- Cools a 4 W network controller whose flat lid is 23 x 23 mm. A soft thermal pad lies between them.
- Datum: the lid's centre, at the pad's upper face.
- Four sprung pins hold it, at ±19 mm across the airflow and ±18 mm along it. Each has a 3.7 mm guide, a 5.6 mm spring that is 6.5 mm long when fitted, and a 6.4 mm head with its underside 8 mm above the datum. Each spring pushes with 6 N.
- Room: 9.5 mm high and 70 mm across. Along the air there is 28 mm toward the socket and 35 mm toward the ports.
- Air flows from socket to ports at up to 55 °C. The lid should stay within 25 K of it.
- The whole card may weigh 120 g; everything else on it weighs about 75 g.
- 20,000 a year.

Mass rules out copper: this shape weighs 26 g in aluminium and 87 g in copper. Aluminium 6063-T6 extrudes well, so the fins run along the air and the bar is sawn into 50 mm lengths, then black anodised.

The base is 1.5 mm thick, which puts the spring seats 6.5 mm under the pin heads. Twenty-one fins stand 6.5 mm above it. They taper from 1.1 to 0.8 mm, with rounded roots and tips for the extrusion die.

The fins offer about 0.013 m². At an assumed 30 W/m²K, 4 W warms them by 4/(0.013 x 30) = 10 K. The pad adds to that, so the 25 K limit is still to be tested.

At each pin a 7.2 mm pocket is milled through the fins to clear the spring, and the head if it is pushed below the fin tips. A 4 mm hole clears the guide by 0.15 mm all round. The sink's middle lies 2 mm toward the ports from the lid's centre.

The model, in CadQuery:

```python
"""Heat sink."""

import cadquery as cq

SINK_W, SINK_H, SINK_BASE, SINK_Y = 50, 8, 1.5, 37
FINS, FIN_ROOT, FIN_TIP = 21, 1.1, 0.8
CHIP_Y = 35
PINS = [(x, CHIP_Y - SINK_Y + y) for x in (-19, 19) for y in (-18, 18)]  # from the sink's middle
SINK_HOLE = 4
POCKET_D = 7.2


def sink_section():
    pitch = (SINK_W - FIN_ROOT) / (FINS - 1)
    points = [(-SINK_W / 2, 0)]
    for i in range(FINS):
        x = (i - (FINS - 1) / 2) * pitch
        points += [
            (x - FIN_ROOT / 2, SINK_BASE),
            (x - FIN_TIP / 2, SINK_H),
            (x + FIN_TIP / 2, SINK_H),
            (x + FIN_ROOT / 2, SINK_BASE),
        ]
    points += [(SINK_W / 2, 0), points[0]]
    # every root and tip, but not the corners on the two outer sides
    return cq.Sketch().polygon(points).vertices("not (<X or >X)").fillet(0.35).reset()


sink = (
    cq.Workplane("XZ")
    .placeSketch(sink_section())
    .extrude(SINK_W / 2, both=True)
    .copyWorkplane(cq.Workplane("XY", origin=(0, 0, SINK_H)))
    .pushPoints(PINS)
    .cboreHole(SINK_HOLE, POCKET_D, SINK_H - SINK_BASE)
)

result = sink
```
